A feeler wheel rides on a welded arm, and this is the arm's second link. Take the first joint as the datum: a level square tube, 31.75 outside, arrives there, and this link leaves it level but turned 46° to the left in plan, seen from above. After 202 mm along the centreline the next tube, of the same outside size, climbs away at 28° in the same upright plane. The wheel stands 596 mm beyond the datum in plan. It is pushed sideways with 125 N, twice that in knocks, and weighs about 35 N with its axle. The arm works indoors near the floor. 150 are needed a year.

I start with the knock: 250 N at 596 mm is 149 N m at the first joint, and the wheel's weight adds 21 N m. Square tube of 31.75 with a 2.4 mm wall and rounded corners has a section modulus of about 2,460 mm³, so the stresses are 61 and 9 MPa. S235 takes their sum of 70 MPa easily, also beside a weld.

Both neighbours are square, so plain saw cuts at half of each angle make the faces meet edge to edge: 23° across the tube's width at the first joint, 14° across its height at the second. The two cuts tilt about different axes, so the tube is turned a quarter between them. Bending one long tube in two planes would need formers and would flatten its corners; the saw needs only its angle stops.

The model, in build123d:

```python
"""Arm low tube."""

import math
from build123d import *

CUT = Mode.SUBTRACT


def tan(degrees):
    return math.tan(math.radians(degrees))


TUBE, TUBE_WALL, TUBE_R = 31.75, 2.4, 3
ARM_RISE = 28
ARM_KINK = 46
ARM_LOW = 202


def slab(shape, thickness, plane=Plane.XY, mode=Mode.ADD):
    extrude(plane * shape, amount=thickness, dir=plane.z_dir, mode=mode)


def square_tube(length, start=(0, 0), end=(0, 0), size=TUBE):
    """Square tube along x; each end is sawn at (mitre, bevel)."""
    with BuildSketch() as section:
        RectangleRounded(size, size, TUBE_R)
        RectangleRounded(size - 2 * TUBE_WALL, size - 2 * TUBE_WALL, TUBE_R - TUBE_WALL, mode=CUT)
    slab(section.sketch, length + 2 * size, Plane.YZ.offset(-size))
    split(bisect_by=Plane((0, 0, 0), z_dir=(1, -tan(start[0]), -tan(start[1]))), keep=Keep.TOP)
    split(bisect_by=Plane((length, 0, 0), z_dir=(1, -tan(end[0]), -tan(end[1]))), keep=Keep.BOTTOM)


with BuildPart() as tube:
    square_tube(ARM_LOW, (ARM_KINK / 2, 0), (0, -ARM_RISE / 2))

result = tube.part
```
